On top of a show drone, one part must roof the satellite antenna and hold the rescue parachute above it. Heights are from the ring on which it stands.

The ring has a spigot 53.7 mm across and 2 mm high; seal there with an O-ring of 54 mm bore and 1 mm cord. Four 1.7 mm screws at 30.4 mm radius, at −55° and every 90° from the nose, go down through the part into the hull. The antenna is 25 mm square and reaches 14.2 mm. A gas cartridge 7 mm across, 19 mm ahead of the axis, reaches 17.8 mm and must open into the parachute's space. A 1.5 mm riser passes 21.5 mm to the right of the axis. Both get grommets made for a 1.2 mm panel, with holes of 9 and 3 mm.

The parachute's piston is 50.2 mm across and 8.8 mm high. The lid rests at 29 mm and seals in a 50.8 mm bore. Gas pressure stays near 0.15 bar. The opening parachute pulls the ring up against this part with 75 N. Satellite signals must pass. 30,000 a year, outdoors.

Metal or carbon over the antenna would block the signal, so this is a polycarbonate moulding, tough enough for the gas pulse. It is two cups back to back: one open downward over the antenna, one open upward for the parachute.

The floor between them is 1.2 mm thick, as the grommets require. Its underside is at 15.4 mm, 1.2 mm above the antenna. The 9 mm and 3 mm holes go through it.

The well widens slightly upward, so the core draws. It ends in a straight band of 50.8 mm bore for the lid's seal, which leaves the piston 0.3 mm a side. A small flare at the mouth leads the seal in. The wall thins from about 2.5 mm at the floor to 1 mm at the lip.

The foot spreads to 66 mm to take the screws. Their heads, 3.2 mm across, clamp 1.2 mm of plastic in open pockets. The riser pulls almost on the line between the two nearest screws, so the nearer one takes about 44 of the 75 N; that shears the plastic there with only about 3.6 MPa. A recess 0.8 mm deep in the foot squeezes the O-ring by a fifth.

CAD program (CadQuery, mm):

```python
"""Antenna cover. The ring on which it stands is at z = 28; x points to the nose and y to the left."""

from math import radians, tan
import cadquery as cq

DRAFT = 1
WALL = 1.2
SMALL_CLEAR = 1.9
SMALL_POCKET = 3.6
COVER_SEAL = 54
SEAL_ROOM = 0.8
RING_R = 34
RING_TOP = 28
COVER_TOP = 57
COVER_R = 26.6
COVER_SCREW_R = 30.4
COVER_SCREW_ANGLE = -55
COVER_SEAT = 29.2
WELL_R = 25.4
WELL_FLOOR = 44.6
CARTRIDGE_X = 19
RISER_Y = -21.5
CARTRIDGE_HOLE = 9
RISER_HOLE = 3


def lean(height, draft=DRAFT):
    return abs(height) * tan(radians(draft))


def turned(*profile):
    """A profile of (radius, z) revolved about z."""
    return cq.Workplane("XZ").polyline(profile).close().revolve(360, (0, 0), (0, 1))


def peg(d, start, end, draft=DRAFT):
    """A boss or core pin, d across at z = start, that narrows toward z = end."""
    return turned((0, start), (d / 2, start), (d / 2 - lean(end - start, draft), end), (0, end))


def rod(d, start, end):
    return peg(d, start, end, 0)


def cover_posts(body):
    return body.polarArray(COVER_SCREW_R, COVER_SCREW_ANGLE, 360, 4)


seal = COVER_SEAL / 2
pocket = peg(SMALL_POCKET, COVER_SEAT, COVER_TOP, -DRAFT).val()
pockets = cover_posts(cq.Workplane("XY")).eachpoint(lambda loc: pocket.moved(loc), True)

cover = (
    turned((0, RING_TOP), (RING_R - 1, RING_TOP), (RING_R - 1.2, RING_TOP + 1.2), (COVER_R + 2.1, RING_TOP + 5.5), (COVER_R, COVER_TOP), (0, COVER_TOP))
    .cut(peg(2 * seal + 0.1, RING_TOP, WELL_FLOOR - WALL, 3))
    .cut(rod(COVER_SEAL + 2.6, RING_TOP, RING_TOP + SEAL_ROOM))
    .cut(turned((0, WELL_FLOOR), (WELL_R - 0.2, WELL_FLOOR), (WELL_R, COVER_TOP - 3), (WELL_R, COVER_TOP - 0.6), (WELL_R + 0.2, COVER_TOP), (0, COVER_TOP)))
    .cut(pockets)
    .copyWorkplane(cq.Workplane("XY", origin=(0, 0, COVER_TOP)))
    .moveTo(CARTRIDGE_X, 0)
    .hole(CARTRIDGE_HOLE)
    .moveTo(0, RISER_Y)
    .hole(RISER_HOLE)
)
cover = cover_posts(cover).hole(SMALL_CLEAR)

result = cover
```
